- The lever on an aileron's upper face, through which a pushrod moves it.
- Datum: the hinge line on that face; x aft, z up. The hinge pin's axis is at z = 1.6.
- The servo arm is 20 mm long. At mid-throw it points straight up, with its shaft at x = −83, z = −10.5 and its end at x = −83, z = 9.5.
- Travel: 20° each way, equal for equal servo angles.
- The rod's end is 6 mm wide and lies against one side of the lever. An M3 screw holds it, in a 4 mm long metal insert that needs a 4 mm hole.
- Two 2.2 mm screws pass down through the aileron at x = 20, 7.5 mm either side of the lever's middle plane, into a plate below.
- Hinge leaves elsewhere along the span don't interfere.
- Force: the servo's 1.9 N m peak gives 95 N along the rod.
- Sun and dew; 200 a year.

A lever as long as the servo's arm, and parallel to it at mid-throw, gives equal travel both ways. So the eye sits straight above the hinge pin, at x = 0, z = 21.6. That is a 20 mm lever, upright like the arm, and 20° of the servo moves the aileron 20° either way. A lever square to the sloping rod, with its eye 3 mm ahead of the hinge line, would lean forward by about 8.5° while the arm stands upright, and give 20.2° up but only 19.1° down. The pushrod is set to 83.9 mm between its eyes.

The horn is printed in PETG, standing on its base. The blade must reach forward from screws that are 20 mm aft, and its front edge leans 37°, which prints without support.

In this position bending pulls the layers apart, so the blade is long at its foot: 24 mm by 6 mm. There the rod's 95 N gives about 2.1 N m, or 3.7 MPa in bending. As it pulls about 6 mm beside the blade's middle, twist adds about 2.4 MPa. Around the insert's hole at least 3 mm of wall remains, so that it doesn't split when the insert is melted in.

The base is 26 x 22 mm and 2 mm thick, and spreads the load on the aileron's soft surface.

The part in CadQuery (millimetres):

```python
"""Aileron horn."""

import cadquery as cq

SIDES = (-1, 1)  # left, right
AILERON_EYE = (0, 21.6)  # a servo arm's length straight above the hinge pin
HORN_BLADE = 6
HORN_BASE = 2
HORN_SCREW = (20, 7.5)
AILERON_NOSE = 10.5


def horn_blade(eye, nose):
    u, w = eye
    base = (
        cq.Workplane("XY")
        .center(HORN_SCREW[0], 0)
        .rect(26, 22)
        .extrude(HORN_BASE)
        .edges("|Z")
        .fillet(3)
    )
    screws = (
        cq.Workplane("XY")
        .pushPoints([(HORN_SCREW[0], s * HORN_SCREW[1]) for s in SIDES])
        .circle(2.7 / 2)
        .extrude(HORN_BASE)
    )
    blade = (
        cq.Workplane("XZ")
        .polyline([
            (HORN_SCREW[0] - 12, HORN_BASE),
            (HORN_SCREW[0] + 12, HORN_BASE),
            (u + 3.5, w + 5),
            (u - nose, w + 5),
        ])
        .close()
        .extrude(HORN_BLADE / 2, both=True)
        .edges("|Y")
        .edges(">Z")
        .fillet(4)
    )
    bore = cq.Workplane("XZ").center(u, w).circle(4 / 2).extrude(HORN_BLADE, both=True)
    return base.cut(screws).union(blade).cut(bore)


def make_aileron_horn():
    """Its lever is as long as the servo's arm and parallel to it, so that the throw is the same both ways"""
    return horn_blade(AILERON_EYE, AILERON_NOSE)


result = make_aileron_horn()
```
